- Seats the socket of a rod antenna under the left upper skin of an aircraft's body, and spreads knocks into that skin.
- Skin: 1.2 mm formed plastic with a 6.5 hole. The body is an oval here, about 154 wide and 138 high; its inner surface is supplied as CAD.
- Datum: the hole's centre on the skin's outside, with the axis square to the skin.
- Socket: 6.35 thread, 11 long, above an 8 mm hexagon that bears from inside. The antenna needs 5 mm of thread outside the skin.
- Inboard neighbour: the ledge under the rear hatch, bonded inside the same skin. Its edge runs about 14 mm inboard of the hole's centre, measured level.
- Load: a knock of 10 N at the antenna's tip, 107 mm out.
- Glue line 0.08; -20 to +50 °C.
- Quantity: 120 a year.

A 10 N knock makes about 1.1 N m at the skin. An 8 mm hexagon alone would put that into a small patch of 1.2 mm plastic, so I spread it over a bonded pad of 44 × 26 mm. Across its narrow way the glue sees about 1,100 / 4,960 = 0.2 MPa.

The upper face follows the skin's inner surface, curved both ways, and the underside is flat for the hexagon. Printed PA12 gives that shape without a tool.

The thread sets the depth. The underside lies 5.5 mm below the skin's outer face, which leaves 5.5 of the 11 mm outside. Skin and glue take 1.28 of the depth, so the pad is about 4.2 mm thick at the socket and thins toward its edges. The hole is 6.5. The pad sits 5 mm outboard of the hole's centre, which keeps it about 5 mm from the hatch's ledge; centred, it would all but touch it. Its corners are rounded to 5 mm.

The part in CadQuery (millimetres):

```python
"""Rod saddle left, drawn in its place in the aircraft: x forward from the nose's tip, y to the left, z up.

The hole's centre on the skin's outside lies at about (-976, 50.6, 262.5), and its axis leans 28 degrees outboard.
"""

import math
import cadquery as cq

HULL = [
    (39, 24, 278, 325, 2.0, 2.0, 302), (42, 32, 272, 329, 2.0, 2.0, 300), (49, 42, 260, 333, 2.0, 2.0, 297),
    (59, 50, 247, 336, 2.0, 2.0, 293), (72, 56, 235, 338, 2.1, 2.0, 289), (90, 62, 221, 340, 2.1, 2.0, 284),
    (117, 68, 206, 342, 2.1, 2.1, 277), (176, 78, 182, 343, 2.2, 2.4, 264), (250, 86, 156, 343, 2.4, 2.9, 250),
    (325, 89, 133, 342, 2.7, 3.5, 238), (420, 89, 117, 341, 3.0, 4.2, 229), (530, 89, 109, 339, 3.0, 4.6, 224),
    (600, 89, 107, 333, 2.8, 4.6, 222), (670, 89, 106, 319, 2.7, 4.6, 219), (750, 88, 106, 298, 2.7, 4.4, 214),
    (805, 87, 110, 285, 2.7, 3.9, 211), (850, 85, 116, 279, 2.6, 3.4, 211), (950, 79, 132, 274, 2.5, 2.7, 214),
    (1100, 66, 156, 271, 2.4, 2.3, 222), (1250, 51, 179, 267, 2.3, 2.2, 229), (1340, 41, 193, 265, 2.3, 2.2, 233),
    (1405, 33, 202, 264, 2.3, 2.1, 236), (1466, 26, 210, 263, 2.2, 2.0, 239), (1508, 20, 218, 262, 2.1, 2.0, 241),
    (1522, 16, 225, 260, 2.0, 2.0, 243), (1531, 10, 233, 254, 2.0, 2.0, 244), (1536, 3, 241, 247, 2.0, 2.0, 244)]
HULL_WALL = 1.2
HULL_DRAFT = 0.035  # each half leans 2 degrees from the centre seam
BOND = 0.08
ROD_ANTENNA_AT = (976, 38)
SMA_HOLE = 6.5
ROD_SADDLE = (44, 26, 5, 5.5)


def steps(a, b, count):
    return [a + (b - a) * k / count for k in range(count + 1)]


def between(rows, at):
    """The row at `at`, on curves that pass through the given rows and never overshoot them."""
    k = min(max(sum(r[0] <= at for r in rows) - 1, 0), len(rows) - 2)

    def slope(i, c):
        p, q = ((rows[j + 1][c] - rows[j][c]) / (rows[j + 1][0] - rows[j][0]) for j in (max(i - 1, 0), min(i, len(rows) - 2)))
        return 2 * p * q / (p + q) if p * q > 0 else 0
    h = rows[k + 1][0] - rows[k][0]
    return [blend(rows[k][c], h * slope(k, c), rows[k + 1][c], h * slope(k + 1, c), (at - rows[k][0]) / h) for c in range(1, len(rows[0]))]


def blend(a, rise_a, b, rise_b, t):
    return (1 + 2 * t) * (1 - t) ** 2 * a + t * (1 - t) ** 2 * rise_a + t * t * (3 - 2 * t) * b + t * t * (t - 1) * rise_b


def curve(points):
    return cq.Edge.makeSpline(points, parameters=list(range(len(points))))


def hull_normal(station, turn):
    along = hull_point(station + 0.5, turn) - hull_point(station - 0.5, turn)
    return along.cross(hull_point(station, turn - 0.1) - hull_point(station, turn + 0.1)).normalized()


def hull_point(station, turn, inset=0.0):
    """The point `turn` degrees from the top, `inset` under the skin."""
    width, keel, top, full_top, full_keel, mid = between(HULL, station)
    c, s = math.cos(math.radians(turn)), math.sin(math.radians(turn))
    full, high = (full_top, top - mid) if c > 0 else (full_keel, mid - keel)
    r = (abs(c) ** full + abs(s) ** full) ** (-1 / full)
    point = cq.Vector(-station, width * r * s, mid + (high - HULL_DRAFT * width * r * abs(s)) * r * c)
    if not inset:
        return point
    n = hull_normal(station, turn)
    out = cq.Vector(0, n.y, n.z) * (1 if n.y * s + n.z * c > 0 else -1)
    return point - out * (inset / out.Length ** 2)


def on_hull(station, turn):
    """A place on the skin: z points out, x forward."""
    point, n = hull_point(station, turn), hull_normal(station, turn)
    n = n if n.dot(point - hull_point(station, turn, 1)) > 0 else n * -1
    return cq.Plane(origin=point, xDir=cq.Vector(1, 0, 0) - n * n.x, normal=n)


def hull_side(station, inset=0.0):
    return [hull_point(station, turn, inset) for turn in steps(0, 180, 20)]


def both_sides(points):
    mirrored = [cq.Vector(p.x, -p.y, p.z) for p in points]
    return cq.Wire.assembleEdges([curve(points), curve(mirrored[::-1])])


def hull_body(stations, inset=0.0):
    return cq.Solid.makeLoft([both_sides(hull_side(s, inset)) for s in stations])


LINING = HULL_WALL + BOND


def saddle(at, length, width, shift, depth):
    """Seats an antenna's socket and spreads a knock into the skin"""
    seat = (
        cq.Sketch()
        .push([(0, shift)]).rect(length, width).reset()
        .vertices().fillet(5).reset()
        .circle(SMA_HOLE / 2, mode="s")
    )
    return (
        cq.Workplane(on_hull(*at))
        .workplane(offset=-depth)
        .placeSketch(seat)
        .extrude(depth)
        .intersect(cq.Workplane(obj=hull_body(steps(at[0] - 30, at[0] + 30, 3), LINING)))
    )


result = saddle(ROD_ANTENNA_AT, *ROD_SADDLE)
```
